Please shape the right hand of a hostess robot. It is rigid and holds nothing. At rest it lies over the left hand with its fingers gently curved, and about a finger's thickness of air between the two.

The forearm ends in a hollow nylon shell, 41 mm across, with a 30 mm hole on its axis, through an end wall 3 mm thick. A half-round notch, 4 mm in diameter, is cut in that hole's edge to set the hand's twist. It lies at the front, square to the plane of the elbow's bend. The hand points within about 4 degrees of the forearm's line. Finger tips should come some 150 mm from the wrist, like an adult's.

Children will pull it: allow 100 N spread over the fingers. The arm's motor has to lift the hand at the end of a long lever, so keep it light. It must be white. 120 a year.

A hand with separate fingers has undercuts everywhere, and at 120 a year it deserves no mould. Sintered PA12 makes it in one piece, and it takes filler and paint.

The palm is hollow with a 1.6 mm wall to save weight. Its cavity opens through the wrist, so loose powder can get out. The fingers are solid, tapering from 6.6 to 5.5 mm in radius. With 25 N on the tip of one, 65 mm beyond the palm, the bending stress is 25 × 65 / 216 = 7.5 MPa, well within what PA12 bears.

A spigot 14 mm long and 29.8 mm across goes into the forearm. Only 3 mm of it are bonded, in the end wall's hole, with 0.1 mm of glue all round; the other 11 mm stand free in the hollow. With 100 N about 110 mm away, its ring section sees 11,000 / 949 = 12 MPa. The glue in the hole alone would see 11,000 / (π × 14.9² × 3) = 5.3 MPa in shear, which is much to ask on nylon. So the hand's flat end must be glued to the forearm's as well: that ring, 30 mm inside and 41 mm outside, would by itself see 11,000 / 4,830 = 2.3 MPa. Roughen both, and load a glued sample with the 100 N before hands are fitted. A small rib on its side fits the notch, so the hand can only go in at the right twist.

The fingers bow toward the palm, to lie over the other hand without touching it.

With the palm toward the other hand, thumb and index finger sit on the upper, inner edge; on the lower, outer one, where a right hand has its little finger, they would make this a left hand. So both lines that build the digits have `-side` before the x. The thumb thus lies over the other hand. Bent toward the palm by 5 and 7 mm, it would have too little air: its centre line would pass about 10 mm from the other palm, and its radius there is 7 mm, which would leave some 3 mm. The hand can't be aimed further forward, as it already points 4 degrees off the forearm's line. So the thumb bends toward the back of the hand instead, by the same 5 and 7 mm, which lifts it by 10 to 14 mm. Its centre line then passes about 21 mm from the other palm, which leaves 21 - 7 = 14 mm, about a finger's thickness. Measure the air again before the hand is made.

The left hand has its fingers and thumb on the wrong sides too. Its designer is asked to change them over with the same `-side`, but to keep -5 and -7 in that hand's `THUMB`, or its thumb would come nearer to this hand.

The model, in FreeCAD:

```python
"""Right hand, in the arm's coordinates: the origin is on the shoulder axis and z runs up the upper arm. The wrist lies at about (123, -47, -365)."""

import math
import FreeCAD as App
import Part
from FreeCAD import Vector

BOND = 0.1
ARM_LEAN = 19
ARM_TOP, UPPER_ARM, FOREARM, ELBOW_BEND, ELBOW_TURN, ELBOW_R = 37.3, 228, 190, 44, 69, 80  # the arm's centre line, which places the wrist: its top above the shoulder axis, two lengths, and the elbow's bend, turn and radius
WRIST_HOLE_D = 30
HAND_WALL, WRIST_SPIGOT, WRIST_KEY_D = 1.6, 14, 4  # a rib on the spigot sets the hand's twist
PALM = [(0, 20.5, 20.5, 2), (14, 23, 18, 2.1), (34, 31, 14, 2.4), (56, 35, 12, 2.8), (76, 34, 10, 3), (84, 31, 7, 2.6)]  # along, half width, half thickness, fullness
FINGERS = [(23, 60, 2), (7.7, 66, 0.5), (-7.7, 61, -0.5), (-23, 48, -2)]  # across toward the thumb's side, length, splay
FINGER_R, FINGER_TIP_R, THUMB, THUMB_R = 6.6, 5.5, ((20, 0, 30), (42, 5, 62), (46, 7, 90)), (9, 7.5, 6)  # the thumb bends toward the back of the hand, clear of the other one
HAND_AIM = {1: (-0.66, 0.06, -0.75), -1: (0.64, -0.55, -0.66)}  # the right hand lies over the left, a finger's thickness clear of it
WRIST_TURN = 24  # half the length over which the hand bends away from the forearm


def eased(rows, count):
    """Rows at even steps, on curves that pass through the given ones without overshoot."""
    steps = [math.hypot(b[0] - a[0], max(abs(v - u) for u, v in zip(a[1:], b[1:]))) for a, b in zip(rows, rows[1:])]
    rates = [[(v - u) / h for u, v in zip(a, b)] for a, b, h in zip(rows, rows[1:], steps)]
    slopes = [rates[0], *([2 * p * q / (p + q) if p * q > 0 else 0 for p, q in zip(a, b)] for a, b in zip(rates, rates[1:])), rates[-1]]
    out = []
    for i in range(count):
        s, k = i * sum(steps) / (count - 1), 0
        while k < len(steps) - 1 and s > steps[k]:
            s, k = s - steps[k], k + 1
        t, h = s / steps[k], steps[k]
        out.append([(1 + 2 * t) * (1 - t) ** 2 * a + t * (1 - t) ** 2 * h * p + t * t * (3 - 2 * t) * b + t * t * (t - 1) * h * q
                    for a, b, p, q in zip(rows[k], rows[k + 1], slopes[k], slopes[k + 1])])
    return out


def oval(half, depth, fullness, turn):
    """A point on a superellipse: fullness 2 is an ellipse, 4 nearly square."""
    c, s = math.cos(turn), math.sin(turn)
    r = (abs(c) ** fullness + abs(s) ** fullness) ** (-1 / fullness)
    return half * r * c, depth * r * s


def loop(points):
    curve = Part.BSplineCurve()
    curve.interpolate(Points=points, PeriodicFlag=True, Parameters=[float(k) for k in range(len(points) + 1)])
    return Part.Wire([curve.toShape()])


def plane(at, x_dir, z_dir):
    return App.Placement(at, App.Rotation(x_dir, z_dir.cross(x_dir), z_dir, "ZXY"))


def normal(placement):
    return placement.Rotation.multVec(Vector(0, 0, 1))


def arm_line(side, s):
    """The section plane at s along the centre line of the left (1) or right (-1) arm, from its top; its x is square to the plane of the bend."""
    bend = math.radians(ELBOW_BEND)
    toward = Vector(-side * math.sin(math.radians(ELBOW_TURN)), -math.cos(math.radians(ELBOW_TURN)), 0)
    straight = ARM_TOP + UPPER_ARM - ELBOW_R * math.tan(bend / 2)
    a = min(max((s - straight) / ELBOW_R, 0), bend)
    way = toward * math.sin(a) + Vector(0, 0, -math.cos(a))
    at = Vector(0, 0, ARM_TOP - min(s, straight) - ELBOW_R * math.sin(a)) + toward * (ELBOW_R * (1 - math.cos(a))) + way * max(s - straight - ELBOW_R * bend, 0)
    return plane(at, toward.cross(Vector(0, 0, 1)), way)


ARM_LENGTH = ARM_TOP + UPPER_ARM + FOREARM - ELBOW_R * (2 * math.tan(math.radians(ELBOW_BEND / 2)) - math.radians(ELBOW_BEND))


def digit(points, radii):
    """A finger: a smooth taper through its knuckles, with a round tip."""
    line = Part.BSplineCurve()
    line.interpolate(points)
    length = line.length()
    across = (points[1] - points[0]).cross(points[2] - points[1])
    sections = []
    for k in range(8):
        u = line.parameterAtDistance(length * k / 7, line.FirstParameter)
        sections.append((line.value(u), line.tangent(u)[0], radii[0] + (radii[-1] - radii[0]) * k / 7))
    tip, way, r = sections[-1]
    sections += [(tip + way * (r * math.sin(a)), way, r * math.cos(a)) for a in (0.45, 0.9, 1.3)]
    wires = []
    for at, way, r in sections:
        circle = Part.Circle(Vector(0, 0, 0), Vector(0, 0, 1), r)
        circle.transform(plane(at, across, way).toMatrix())
        wires.append(Part.Wire([circle.toShape()]))
    return Part.makeLoft(wires, True, False, False, 8)


def hand_line(side, s):
    """The section plane at s along the hand, in the arm's coordinates: x toward the thumb's side or away, y through the palm."""
    wrist = arm_line(side, ARM_LENGTH)
    start = normal(wrist)
    lean = App.Rotation(Vector(1, 0, 0), ARM_LEAN)
    aim = lean.multVec(Vector(*HAND_AIM[side]).normalize())
    front = lean.multVec(Vector(0, -0.96, 0.28))
    way = lambda t: (start + (aim - start) * min(max(t / WRIST_TURN / 2, 0), 1)).normalize()
    at = wrist.Base
    for k in range(12):
        at = at + way(s * (k + 0.5) / 12) * (s / 12)
    return plane(at, front.cross(way(s)), way(s))


def palm(by, rows):
    wires = []
    for s, w, t, n in rows:
        section = hand_line(side, s)
        wires.append(loop([section.multVec(Vector(*oval(w - by, t - by, n, (k + 0.5) * math.pi / 10), 0)) for k in range(20)]))
    return Part.makeLoft(wires, True, False, False, 8)


side = -1

rows, knuckles, wrist = eased(PALM, 12), hand_line(side, PALM[-1][0] - 10), hand_line(side, 0)
digits = [digit([knuckles.multVec(Vector(-side * (x + splay * t), -8 * t * t * (side < 0) - t * t, (length + 4) * t)) for t in (0, 0.5, 1)], (FINGER_R, FINGER_TIP_R)) for x, length, splay in FINGERS]
digits.append(digit([hand_line(side, s).multVec(Vector(-side * x, y, 0)) for x, y, s in THUMB], THUMB_R))
outer, room = palm(0, rows), palm(HAND_WALL, rows[1:-2])
key = arm_line(side, ARM_LENGTH) * App.Placement(Vector(WRIST_HOLE_D / 2, 0, 0), App.Rotation())

rib = Part.makeCylinder(WRIST_KEY_D / 2 - BOND, WRIST_SPIGOT, Vector(0, 0, -WRIST_SPIGOT)).transformed(key.toMatrix())
# spigot, bonded into the forearm
spigot = Part.makeCylinder(WRIST_HOLE_D / 2 - BOND, WRIST_SPIGOT, Vector(0, 0, -WRIST_SPIGOT)).transformed(wrist.toMatrix())
bore = Part.makeCylinder(WRIST_HOLE_D / 2 - BOND - HAND_WALL, 2 * WRIST_SPIGOT + 2, Vector(0, 0, -WRIST_SPIGOT - 1)).transformed(wrist.toMatrix())

hand = outer.fuse(digits)
hand = hand.fuse(rib).fuse(spigot).removeSplitter()
result = hand.cut(bore).cut(room).removeSplitter()
Part.show(result)
```
